This housing joins a painting robot's lower arm to its forearm and encloses four motors in air at 0.1 bar. It hangs 980 mm from the shoulder, so mass counts. Origin on the elbow axis, which is y; x points to the forearm, z up.

- Reducer: face at y = 184, spigot 199 × 16 mm, nine M10 on a 233 mm circle.
- Seal sleeve: 250 mm bore, 12 mm wide, from y = 171.
- Elbow motor: face at y = 102, axis at x = 79, z = 74; pilot 110 mm, four M8 on a 145 mm circle.
- Gear case, on the elbow axis behind the reducer: gear 172 mm across, y = 142 to 160; its bearing, 100 mm outside, y = 128 to 138; a shaft seal, 90 mm outside, y = 117 to 127. Grease enters from below through an M10 port.
- Forearm: face at x = 360, eight M8 threads at y = ±20 and ±60, z = −56 and 96; 6 mm pins at y = 40, z = 96 and y = −40, z = −56. Its motor plate, 190 × 112 mm centred at z = 23, enters through this face.

The joint peaks at 2,450 N m. Motors must stay accessible. Solvent vapour surrounds it. 400 a year.

A closed, curved room with seats on several sides suits a casting, and 400 a year suits sand. Aluminium A356 keeps down the mass at the arm's end. One core forms the room and another the undercut round the neck; the seats are then milled.

The side away from the reducer is open, with a rim about 548 × 347 mm turned 20° from the x axis. The motors are reached there, and sixteen M6 threads hold a dome on it.

At the forearm the wall is an 18 mm bulkhead. Its 196 × 118 mm window leaves 3 mm round the motor plate. If the whole 2,450 N m passed here, four screws across the 152 mm between rows would each take 4.0 kN, modest for M8. The tapered nose behind has 8 mm walls.

The reducer's bore starts with a 30° cone that leads its O-ring in. The neck is 250 mm in diameter and 13 mm long, so the seal sleeve is fully supported. Bosses back the reducer and motor seats.

The part in CadQuery (millimetres):

```python
"""Elbow housing."""

from math import copysign, cos, hypot, pi, radians, sin, tan
import cadquery as cq

X, Y, Z = (1, 0, 0), (0, 1, 0), (0, 0, 1)


def pos(x, y, z=0):
    return cq.Location(cq.Vector(x, y, z))


def turn(axis, angle):
    return cq.Location(cq.Vector(0, 0, 0), cq.Vector(*axis), angle)


LEFT = turn(X, -90)
RIGHT = turn(X, 90)
DOWN = turn(X, 180)
FOREARM_X0 = 360
PITCH = {3: 0.5, 4: 0.7, 5: 0.8, 6: 1, 8: 1.25, 10: 1.5, 12: 1.75, 16: 2}  # ISO 261 coarse
CLEAR = {3: 3.4, 4: 4.5, 5: 5.5, 6: 6.6, 8: 9, 10: 11, 12: 13.5, 16: 17.5}  # ISO 273 medium
LEAD_IN = 0.5
SEAL_LEAD, SEAL_LEAD_ANGLE = 2.6, 30  # depth and angle of the cone that leads an O-ring into its bore
MARK_D, MARK_DEEP = 3, 1.5  # a drilled dot on each side of a joint; the two line up at the axis's zero
SPOT_FACE_D, SPOT_FACE = 13, 1.5  # the seat of an M6 head on a cast boss
DRAFT = 1.5
RIM_W = 28
RIM_LIP = 22
RIM_SCREW_IN = 13
ELBOW_RIM_Y, ELBOW_RIM_SLANT, ELBOW_MID, ELBOW_WALL = -5, 20, 45, 8
ELBOW_RIM = pos(0, ELBOW_RIM_Y) * turn(Z, -ELBOW_RIM_SLANT) * RIGHT
# A row is a0, b0, a1, b1 (ends of the widest line), c0, c1 (bottom and top), n0, n1 (powers of the two halves)
ELBOW_RIM_ROW = (-218, 0, 330, 0, -155, 192, 1.85, 2.5)
BOWL_ROWS = [
    (-176, 110, 302, -12, -146, 187, 2.25, 2.6),
    (-158, 130, 270, 72, -141, 181, 2.5, 2.6),
    (-143, 150, 214, 134, -135, 166, 2.6, 2.3),
    (-131, 170, 140, 170, -130, 142, 2.5, 1.9),
]
BOWL_ROOM_ROWS = [
    (-169, 105, 294, -22, -139, 179, 2.2, 2.6),
    (-155, 120, 268, 52, -134, 175, 2.45, 2.6),
    (-143, 134, 226, 110, -129, 165, 2.55, 2.4),
    (-131, 148, 168, 148, -124, 146, 2.55, 2.1),
]
NOSE_ROWS = [
    (90, -90, 90, 110, -112, 150, 2.8, 2.6),
    (190, -120, 190, 120, -122, 162, 3.8, 3.2),
    (280, -126, 280, 119, -104, 146, 4.8, 3.8),
    (FOREARM_X0, -118, FOREARM_X0, 112, -85, 126, 6.0, 4.2),
]
NECK_D, NECK_Y, NECK_END, BULKHEAD_T = 250, 170, 184, 18
WINDOW, WINDOW_Z = (196, 118), 23
HOSE_BOSSES, DRAIN_BOSSES = [(0, 62, 196), (265, 40, 176)], [(305, -62, -104), (302, 43, -108)]
NECK_BOSSES = [(8, 143, -139), (-91, 120, -114)]  # the first is the grease inlet of the elbow's gear case
# Reducer, size 100C; only the case holes that take a screw are drawn
SPIGOT_D, SPIGOT = 199, 16
CASE_M, CASE_R, CASE_N = 10, 116.5, 9
TEETH = 84
MODULE = 2
PINION_TEETH = 24
TUBE_HEAD_D = 76
TUBE_SEAL_LEAD = 1
CENTRE_BEARING_D, CENTRE_BEARING_W, TUBE_SEAL_D = 100, 10, 90
MOTOR_SEAL = (110, 2, 0.8)  # O-ring under a motor's flange: bore, cord, half the depth of its recess
FLOOR_AT = 30
SEAL_AT = 51
MOTOR_AT = 66
U_MOTOR_ANGLE, U_MOTOR_CLOCK = 43, 74  # so turned, the motor's screws stay clear of the tube seal's seat
U_ON_UPPER = pos(0, NECK_END) * turn(Y, -U_MOTOR_ANGLE) * LEFT
MOTOR_PAD = (132, 132)
MOTOR_PAD_R = 23
PILOT_D, PILOT = 110, 6
MOTOR_SCREW_M, MOTOR_SCREW_R = 8, 72.5
PORT_M = 10
PORT_THREAD = 14
PORT_BOSS_R = 14
GREASE_WAY_D = 8
U_INLET, U_INLET_L = pos(*NECK_BOSSES[0]) * DOWN, 50
# The stay is a folded sheet, screwed to the housing's inside, that holds the cables on the elbow axis
STAY_AT = U_ON_UPPER * pos(0, 0, -SPIGOT - MOTOR_AT) * turn(Z, 68) * LEFT
STAY_SCREWS, STAY_SCREW_Z = (58, 84), 18
CLIP_D, CLIP_T = 18, 2


def section(row):
    """A row's outline. Both halves lean in from the widest line by the draft."""
    a0, b0, a1, b1, c0, c1, n0, n1 = row
    centre = cq.Vector((a0 + a1) / 2, (b0 + b1) / 2, ELBOW_MID)
    chord = cq.Vector(a1 - a0, b1 - b0, 0)
    half, along, edges = chord.Length / 2, chord.normalized(), []
    for high, power in ((c0 - ELBOW_MID, n0), (c1 - ELBOW_MID, n1)):
        lean = tan(radians(DRAFT)) * abs(high)
        turns = [k * pi / 200 for k in range(201)]
        rise = [sin(t) ** (2 / power) if 0 < k < 200 else 0 for k, t in enumerate(turns)]
        fine = [complex((half - lean * r) * copysign(abs(cos(t)) ** (2 / power), cos(t)), high * r) for t, r in zip(turns, rise)]
        run = [0]
        for a, b in zip(fine, fine[1:]):
            run.append(run[-1] + abs(b - a))
        flat = [fine[0]]
        for k in range(1, 14):
            s = run[-1] * k / 14
            i = sum(length <= s for length in run) - 1
            flat.append(fine[i] + (fine[i + 1] - fine[i]) * (s - run[i]) / (run[i + 1] - run[i]))
        flat.append(fine[-1])
        ways = [(along * -lean + cq.Vector(0, 0, way * high)).normalized() * (run[-1] / 14) for way in (1, -1)]
        points = [centre + along * p.real + cq.Vector(0, 0, p.imag) for p in flat]
        edges.append(cq.Edge.makeSpline(points, tangents=ways, parameters=list(range(15)), scale=False))
    return cq.Wire.assembleEdges(edges)


def body(rows, at=cq.Location()):
    """A smooth solid through rows whose middle plane is at."""
    return cq.Solid.makeLoft([section(row).moved(at) for row in rows])


def inset(row, by):
    """The row made smaller all round."""
    a0, b0, a1, b1, c0, c1, n0, n1 = row
    length = hypot(a1 - a0, b1 - b0)
    da, db = (a1 - a0) * by / length, (b1 - b0) * by / length
    return (a0 + da, b0 + db, a1 - da, b1 - db, c0 + by, c1 - by, n0, n1)


RIM_PLANE = cq.Location(cq.Plane((0, 0, 0), (1, 0, 0), (0, 1, 0)))  # a rim's rows lie in this plane, b pointing into the housing


def rim_slab(row, z0, z1, by=0.0):
    """The rim's outline as a solid between two heights."""
    a0, _, a1, _, *rest = inset(row, by)
    return body([(a0, -z, a1, -z, *rest) for z in (z0, z1)], RIM_PLANE)


def under_rim(row, by, rim):
    """The row at which a housing's wall meets the underside of its rim."""
    a0, _, a1, _, *rest = inset(row, by)
    a, b = ((rim * pos(x, 0, -RIM_LIP)).toTuple()[0] for x in (a0, a1))
    return (a[0], a[1], b[0], b[1], *rest)


def rim_points(row, per_half):
    """Screw places at even steps round a rim."""
    line = section(inset(row, RIM_SCREW_IN)).moved(RIM_PLANE)
    places = [line.positionAt((k + 0.5) / per_half / 2) for k in range(2 * per_half)]
    return [(round(p.x, 1), round(p.y, 1)) for p in places]


class Cut:
    def __init__(self, kind, at, points, d, top, bottom, rough=0, lead=0):
        self.kind, self.at, self.points = kind, at, points
        self.d, self.top, self.bottom = d, top, bottom
        self.rough, self.lead = rough, lead


HERE, CENTRE = cq.Location(), [(0, 0)]


def circle_of(n, r):
    """n places round a circle, the first half a step from x."""
    angles = [radians(360 * (k + 0.5) / n) for k in range(n)]
    return [(r * cos(a), r * sin(a)) for a in angles]


def lead_in(cut):
    """Depth of the cone at a seat's mouth, and its angle to the axis."""
    return (cut.lead, SEAL_LEAD_ANGLE) if cut.lead else (LEAD_IN, 45)


def reaming_stock(d):
    return 0.2 if d <= 13 else 0.5


def cut_section(cut):
    """Half the section of what a cut takes away, as (radius, depth)."""
    r, depth, point = cut.d / 2, abs(cut.top - cut.bottom), 1 / tan(radians(59))
    if cut.kind in ("tap", "ream"):
        core, more = (r - PITCH[cut.d] / 2, 2.5 * PITCH[cut.d]) if cut.kind == "tap" else (r - reaming_stock(cut.d) / 2, 1)
        return [(0, -0.5), (r, -0.5), (r, depth), (core, depth), (core, depth + more), (0, depth + more + core * point)]
    if cut.kind == "mark":
        return [(0, -0.5), (r, -0.5), (r, depth), (0, depth + r * point)]
    if cut.kind == "seat":
        lead, angle = lead_in(cut)
        mouth = r + lead * tan(radians(angle))
        return [(0, -0.5), (mouth, -0.5), (mouth, 0), (r, lead), (r, depth), (0, depth)]
    if cut.kind == "spigot":
        return [(r - LEAD_IN, 0), (cut.rough / 2, 0), (cut.rough / 2, depth), (r, depth), (r, LEAD_IN)]
    past = 0.5 if cut.kind == "drill" else 0
    return [(0, -0.5), (r, -0.5), (r, depth + past), (0, depth + past)]


def group(solids):
    return cq.Workplane("XY").newObject(solids)


def cutters(cuts):
    """The solids that the cuts take away."""
    tools = []
    for cut in cuts:
        way = copysign(1, cut.bottom - cut.top)
        half = [(r, cut.top + way * depth) for r, depth in cut_section(cut)]
        tool = cq.Workplane("XZ").polyline(half).close().revolve(360, (0, 0, 0), (0, 1, 0)).val()
        tools += [tool.moved(cut.at * pos(*p) * turn(Z, 17)) for p in cut.points]
    return group(tools)


def drum(at, r, z0, z1, r1=None):
    """A cylinder or cone along z of a frame, of radius r at z0."""
    place = at * pos(0, 0, z0) * (HERE if z1 > z0 else DOWN)
    height = abs(z1 - z0)
    solid = cq.Solid.makeCylinder(r, height) if r1 is None else cq.Solid.makeCone(r, r1, height)
    return solid.moved(place)


def block(at, size, r, z0, z1):
    """A block with round corners along z of a frame."""
    solid = cq.Workplane("XY", origin=(0, 0, z0)).rect(*size).extrude(z1 - z0).edges("|Z").fillet(r)
    return solid.val().moved(at)


def tip_d(teeth):
    return MODULE * (teeth + 2)


MOTOR_X = MODULE * (TEETH + PINION_TEETH) / 2
U_BACK = U_ON_UPPER * pos(0, 0, -SPIGOT)
U_MOTOR = U_ON_UPPER * pos(MOTOR_X, 0, -SPIGOT - MOTOR_AT) * turn(Z, U_MOTOR_CLOCK)

# Gear case, bearing hub and motor pad on the inside of a housing.
DRIVE_BOSSES = [
    drum(U_BACK, tip_d(TEETH) / 2 + 16, 0, -FLOOR_AT - 12),
    drum(U_BACK, 60, -FLOOR_AT, -SEAL_AT - 7),
    drum(U_BACK * pos(MOTOR_X, 0), 37, -4, -FLOOR_AT - 14),
    block(U_MOTOR, MOTOR_PAD, MOTOR_PAD_R, 0, 27),
]
BEARING_AT = FLOOR_AT + CENTRE_BEARING_W
DRIVE_CUTS = [
    Cut("seat", U_ON_UPPER, CENTRE, SPIGOT_D, 0, -SPIGOT - 1, lead=SEAL_LEAD),
    Cut("bore", U_BACK, CENTRE, tip_d(TEETH) + 10, -1, -FLOOR_AT),
    Cut("seat", U_BACK, CENTRE, CENTRE_BEARING_D, -FLOOR_AT, -BEARING_AT),
    Cut("seat", U_BACK, CENTRE, TUBE_SEAL_D, -BEARING_AT, -SEAL_AT, lead=TUBE_SEAL_LEAD),
    Cut("bore", U_BACK, CENTRE, TUBE_HEAD_D, -SEAL_AT, -MOTOR_AT - 4),
    Cut("tap", U_ON_UPPER, circle_of(CASE_N, CASE_R), CASE_M, 0, -25),
    Cut("bore", U_MOTOR, CENTRE, tip_d(PINION_TEETH) + 6, 0, MOTOR_AT - 4),
    Cut("bore", U_MOTOR, CENTRE, MOTOR_SEAL[0] + 2.7 * MOTOR_SEAL[1], 0, 2 * MOTOR_SEAL[2]),
    Cut("seat", U_MOTOR, CENTRE, PILOT_D, 2 * MOTOR_SEAL[2], PILOT + 1),
    Cut("tap", U_MOTOR, circle_of(4, MOTOR_SCREW_R), MOTOR_SCREW_M, 0, 16),
]

STAY_FACE = STAY_AT * LEFT
STAY_POINTS = [(x, -CLIP_D / 2 - CLIP_T - STAY_SCREW_Z) for x in STAY_SCREWS]
STAY_BOSSES = [drum(STAY_FACE * pos(*p), 10, 0, FLOOR_AT + 6 - MOTOR_AT, 12) for p in STAY_POINTS]

ELBOW_POINTS = rim_points(ELBOW_RIM_ROW, 8)
ROOT = pos(FOREARM_X0, 0) * turn(Z, 90) * RIGHT  # the joint face: x is the arm's y, y its z
ROOT_POINTS = [(y, z) for z in (-56, 96) for y in (-60, -20, 20, 60)]
ROOT_DOWELS = [(40, 96), (-40, -56)]
SPOT_FACED = pos(*NECK_BOSSES[1]) * DOWN
ELBOW_CUTS = [
    Cut("spigot", U_ON_UPPER, CENTRE, NECK_D, 0, NECK_Y + 1 - NECK_END, NECK_D + 40),
    *DRIVE_CUTS,
    Cut("tap", ELBOW_RIM, ELBOW_POINTS, 6, 0, -12),
    Cut("drill", ROOT, ROOT_POINTS, CLEAR[8], 0, -BULKHEAD_T),
    Cut("ream", ROOT, ROOT_DOWELS, 6, 0, -9),
    *(Cut("tap", HERE, [(x, y)], 6, z, z - 13) for x, y, z in HOSE_BOSSES),
    *(Cut("tap", HERE, [(x, y)], 6, z, z + 12) for x, y, z in DRAIN_BOSSES),
    Cut("sink", SPOT_FACED, CENTRE, SPOT_FACE_D, 0, -SPOT_FACE),
    Cut("tap", SPOT_FACED, CENTRE, 6, -SPOT_FACE, -SPOT_FACE - 12),
    Cut("tap", U_INLET, CENTRE, PORT_M, 0, -PORT_THREAD),
    Cut("drill", U_INLET, CENTRE, GREASE_WAY_D, 0, -U_INLET_L),
    Cut("tap", STAY_FACE, STAY_POINTS, 6, 0, -12),
]
ELBOW_MARK = Cut("mark", pos(0, 164, 148) * turn(X, -45), CENTRE, MARK_D, 1, -MARK_DEEP)


def above_rim(z):
    return block(ELBOW_RIM, (1200, 900), 10, z, 400)


def elbow_outside():
    bowl = cq.Workplane(obj=body([under_rim(ELBOW_RIM_ROW, 4, ELBOW_RIM), *BOWL_ROWS]))
    bowl = bowl.union(rim_slab(ELBOW_RIM_ROW, -RIM_LIP, 0).moved(ELBOW_RIM))
    return (
        cq.Workplane(obj=body(NOSE_ROWS))
        .cut(above_rim(-5))
        .union(bowl)
        .union(drum(LEFT, NECK_D / 2 + 2, NECK_Y, NECK_END))
        .union(group([drum(pos(x, y), 12, z, z - copysign(45, z), 17) for x, y, z in HOSE_BOSSES + DRAIN_BOSSES]))
        .union(group([drum(pos(x, y), 10, z, z + 24, 13) for x, y, z in NECK_BOSSES]))
    )


def elbow_room():
    bowl = cq.Workplane(obj=body([under_rim(ELBOW_RIM_ROW, 5 + ELBOW_WALL, ELBOW_RIM), *BOWL_ROOM_ROWS]))
    bowl = bowl.union(rim_slab(ELBOW_RIM_ROW, -RIM_LIP, 40, RIM_W).moved(ELBOW_RIM))
    return (
        cq.Workplane(obj=body([inset(row, ELBOW_WALL) for row in NOSE_ROWS]))
        .cut(group([above_rim(-5 - ELBOW_WALL), block(ROOT, (400, 400), 10, -BULKHEAD_T, 10)]))
        .cut(rim_slab(ELBOW_RIM_ROW, -RIM_LIP, 0, 2).moved(ELBOW_RIM))
        .union(bowl)
        .union(block(ROOT * pos(0, WINDOW_Z), (WINDOW[0] - 6, 70), 8, -110, -10))
    )


def elbow_bosses():
    inner = [drum(pos(x, y), 9, z - copysign(4, z), z - copysign(22, z)) for x, y, z in HOSE_BOSSES + DRAIN_BOSSES + NECK_BOSSES[1:]]
    return group([*DRIVE_BOSSES, *STAY_BOSSES, *inner, drum(U_INLET, PORT_BOSS_R - 2, -10, 5 - U_INLET_L)])


result = (
    elbow_outside()
    .cut(elbow_room())
    .union(elbow_bosses())
    .cut(block(ROOT * pos(0, WINDOW_Z), WINDOW, 14, 1, -BULKHEAD_T - 2))
    .cut(cutters([*ELBOW_CUTS, ELBOW_MARK]))
)
```
